A flat hoist hook, 6 mm thick, lifts racks by a 5 mm wire handle. Design the latch that keeps the handle in when the rope goes slack. It lies against the hook's face.

From its pivot, x to the right and z up:
- The pivot is a 5 mm shoulder screw.
- The hook's mouth opens to the left. It lies between the hook's tip, whose top is at z = -31 from x = -29 to -14, and the shank at (-9, -13).
- Behind the mouth the handle lies in a slot from x = -5 to 5, whose floor is at z = -51. Its bend arches over the hook's edges, so beside the hook's face its top is at z = -45.8. The latch must swing over it.
- Two screw heads, 7 mm across, are the stops: (-20, -40) when shut and (3, 20.6) when open, 40° later.
- A torsion spring sits on the pivot, 3.4 mm from the hook's face. Its 1.2 mm tang points at the latch at (-3.6, -16). It gives 95 N mm shut and 190 open.

A gloved finger opens it from the right. It gets cold and wet. One per machine, 100 a year.

The rack's weight rests in the hook, so the latch only has to bar the way out. A leg runs from the pivot down across the mouth to z = -43, which is 12 mm past the top of the hook's tip. The handle would have to bend it to escape. The leg's left edge lies on the shut stop, so a push from inside goes into that screw and not into the spring. To open, the leg swings right, over the handle. Its lower corner passes 45.5 mm from the pivot, which clears the handle by only 0.3 mm. So the handle must lie on the slot's floor, free of ice and with the rope just taut, when the latch is opened or shut. But a cold handle frosts in damp air, and 0.3 mm of frost can jam the leg. The leg as drawn is too long: it must end 1 mm higher, at z = -42. Its corner then passes 44.6 mm from the pivot and clears the handle by 1.2 mm, and its left edge still meets the shut stop at z = -40.

On the right a tail reaches 27 mm from the pivot. Opening takes about 190 / 25 = 8 N, easy in a thick glove. The tail's upper edge meets the second stop after 40°, which protects the spring.

The plate is 3 mm thick, which fits the 3.4 mm beside the spring. The pivot hole is 5.1 mm, and a 1.5 mm hole takes the tang. Stainless 304 stands the wet and the cold. It is laser-cut, the holes are drilled, and tumbling takes off the edges that would cut gloves.

CAD program (CadQuery, mm):

```python
"""Latch. The pivot is the origin; the spring holds the leg on its stop."""

import cadquery as cq

LATCH_BORE = 5.1
LATCH_PIVOT = 60
LATCH_STOPS = [(-20, 20), (3, 80.6)]
SPRING_R = 3.6
SPRING_LEG = 16
SPRING_HOLE = 1.5
FRONT = "XZ"  # sketches in x and z; its normal is -y

stop_x, stop_z = LATCH_STOPS[0][0] + 3.5, LATCH_STOPS[0][1] - LATCH_PIVOT
corners = [(stop_x, stop_z - 3), (stop_x + 8, stop_z - 3), (3, -9), (12, -5), (27, 6), (25, 16), (10, 6), (-6, 9), (-8, -10), (stop_x, stop_z + 6)]
radii = [2, 2, 3, 5, 3, 3, 5, 5, 0, 0]

part = cq.Workplane(FRONT).polyline(corners).close().extrude(3)
for (x, z), r in zip(corners, radii):
    if r:
        part = part.edges(cq.selectors.NearestToPointSelector((x, -1.5, z))).fillet(r)

part = part.cut(cq.Workplane(FRONT).circle(LATCH_BORE / 2).extrude(3))
part = part.cut(cq.Workplane(FRONT).center(-SPRING_R, -SPRING_LEG).circle(SPRING_HOLE / 2).extrude(3))

result = part
```
